This board is the fixed half of a bureau's writing surface and the ceiling of the drawer below; we need 20 a year, for rooms that are damp in summer and dry in winter. It joins two solid oak sides with upright grain, 448 apart inside, which may be housed 5 deep; measured forward from the case's rear plane, the back panel ends at 9 and the front rail begins at 265. Below the writing surface come a drawer in a 382 wide opening (top 19.5 down), partitions from 191 to 209 either side of centre (15 down) and sliding arms outside those (15.5 down), while on top stand four 6 mm dividers, centred 61 and 189 each side and reaching forward to 117, their feet let in 3 deep and notched back 10 at the front, and two hinge leaves 25 wide and 1.5 thick, centred 204 each side, reaching back to 246.7, with 2.5 × 12 screws at 252.7, 14 apart, and a 40 N upward pull.

The sides swell and shrink in depth, so this board has to do the same: solid oak, edge-joined, with its grain running from side to side. It is 458 long, which fills both 5 mm housings, and 256 deep, from back panel to front rail.

Thickness follows what lies below. At the ends it is 15, which sits on the partitions and clears the sliding arms by 0.5. Over the 382 opening it is 18, leaving 1.5 above the drawer, so the drawer can't tip far when pulled out.

The top is routed first. Four grooves, 6.2 wide and 3 deep, take the dividers. They are open at the back and stop 5 short of the dividers' front line, so no groove shows. The hinge leaves lie flush in 1.5 deep recesses. Their 1.8 mm pilot holes go 11 down and leave 4 of wood above the arms. The board is then turned over and rebated at the ends.

The model, in FreeCAD:

```python
"""Writing board.

The origin is midway between the sides, in the case's rear plane, at the underside of the 15 thick ends.
Forward is -Y, and the writing surface lies at z = 15.
"""

import FreeCAD as App
import Part
from FreeCAD import Vector

BOARD = 18
BACK = 9
DIVIDER = 6
FIT = 0.1
CORNER = 2.5  # radius of routed inside corners
HOUSING, DIVIDER_HOUSING, NOTCH = 5, 3, 10  # depths, and the notch that hides a housing's stopped end
OVER = 50  # run-out of open cuts
STAND_W = 540
STAND_D = 315
WAIST_W = 34
DESK_W, DESK_D = STAND_W - 2 * WAIST_W, STAND_D - WAIST_W
DESK_SIDE = 12
WRITING_T = 15
FACE = 16
DESK_IN, DESK_OPENING = DESK_W - 2 * DESK_SIDE, 382
CUP_W = 410
CUP_SIDE = 16
CUP_IN = CUP_W - 2 * CUP_SIDE
FITTING_D = 108
BAY_W = (CUP_IN - 2 * DIVIDER) / 3
CUP_BAYS = [side * (BAY_W + DIVIDER) / 2 for side in (-1, 1)]
DESK_DRAWERS = (-125, 125)
DESK_BAYS = [x + edge for x in DESK_DRAWERS for edge in CUP_BAYS]
HINGE_L = 25
LEAF_T = 1.5
HINGE_OUT = 2.2
HINGE_PITCH = 14
FALL_LEAF, LEAF_EDGE = 36.5, 6  # leaf width from the pin, and where its screws stand
FALL_HOLES = [(FALL_LEAF - LEAF_EDGE, side * HINGE_PITCH / 2) for side in (-1, 1)]
FALL_HINGES = (-204, 204)
PILOT = 1.8
PILOT_L = 11


def about(size, mid=0):
    return mid - size / 2, mid + size / 2


def block(xs, ys, zs):
    return Part.makeBox(xs[1] - xs[0], ys[1] - ys[0], zs[1] - zs[0], Vector(xs[0], ys[0], zs[0]))


def pocket(xs, ys, zs, radius=CORNER):
    """A routed recess: its corners are round about the cutter's axis."""
    box = block(xs, ys, zs)
    upright = [e for e in box.Edges if abs(e.tangentAt(e.FirstParameter).z) > 0.9]
    return box.makeFillet(radius, upright)


board = block(about(DESK_IN + 2 * HOUSING), (FACE - DESK_D, -BACK), (0, WRITING_T)).fuse(
    block(about(DESK_OPENING), (FACE - DESK_D, -BACK), (WRITING_T - BOARD, 0))  # level with the rail: keeps the drawer from tipping
).removeSplitter()

# Stopped housings for the dividers, open to the back
for x in DESK_BAYS:
    board = board.cut(
        pocket(
            about(DIVIDER + 2 * FIT, x),
            (-BACK - FITTING_D + NOTCH - 2 * CORNER, OVER),
            about(2 * DIVIDER_HOUSING, WRITING_T),
        )
    )

# Recesses and pilot holes for the fall's hinge leaves
pin = -DESK_D - HINGE_OUT
for x in FALL_HINGES:
    board = board.cut(
        pocket(
            about(HINGE_L + 2 * FIT, x),
            (pin - OVER, pin + FALL_LEAF + FIT),
            about(2 * LEAF_T, WRITING_T),
        )
    )

pilots = [
    Part.makeCylinder(PILOT / 2, PILOT_L, Vector(x + along, pin + out, WRITING_T - PILOT_L))
    for x in FALL_HINGES
    for out, along in FALL_HOLES
]

result = board.cut(pilots).removeSplitter()
Part.show(result)
```
